- Purpose: clamps a clear acrylic pane to the inside of a machine's rear wall.
- Datum: the window's centre.
- Wall: 2 mm sheet with an opening 770 × 265 mm, corners 6 mm.
- Pane: 814 × 309 × 5 mm, lying against the inside of the wall, with oversize holes so that it can grow.
- The wall comes off for a change of pane. All tightening is done from its outer face, with no loose nuts behind.
- It must be held along all four sides, and nothing may cover the view.
- Load: a 100 N push on the pane from outside.
- Dusty inside. 120 a year.

Working from outside with no loose nuts means the clamp must carry its own threads. It is a closed ring of 5 mm S235, 814 × 309 mm outside, with the same 770 × 265 mm opening as the wall. That leaves a 22 mm border on the pane's lap and none in the view.

Five millimetres gives M4 about seven threads, and wall, pane and ring add up to 12 mm, so a 12 mm screw ends flush inside. There are eight screws: four along each long side at 260 mm pitch. The short sides have none between their corners; the ring's thickness holds the pane there, which loose strips on the long sides could not do.

A 100 N push shares out at about 13 N a screw. The ring is laser cut in one piece, tapped, and powder coated with its threads plugged. The sheet from its middle is left over for smaller pieces.

The model, in CadQuery:

```python
"""Rear window frame."""

import cadquery as cq


def pm(half, middle=0):
    """The two places at half to each side of middle."""
    return middle - half, middle + half


def row(pitch, count, middle=0):
    return tuple(middle + pitch * (k - (count - 1) / 2) for k in range(count))


STRIP_T = 5
REAR_WINDOW = (770, 265)  # width, height; the part is drawn about the window's centre
REAR_WINDOW_SCREWS = [(x, z) for x in row(260, 4) for z in pm(REAR_WINDOW[1] / 2 + 11)]


def slab(w, h, r, t):
    """A rectangle with round corners on XZ, t thick to the front."""
    return cq.Workplane("XZ").rect(w, h).extrude(t).edges("|Y").fillet(r)


def make_rear_window_frame():
    frame = slab(REAR_WINDOW[0] + 44, REAR_WINDOW[1] + 44, 6, STRIP_T)
    frame = frame.cut(slab(*REAR_WINDOW, 6, STRIP_T))
    screws = cq.Workplane("XZ").pushPoints(REAR_WINDOW_SCREWS).circle(4 / 2).extrude(STRIP_T)
    return frame.cut(screws)


result = make_rear_window_frame()
```
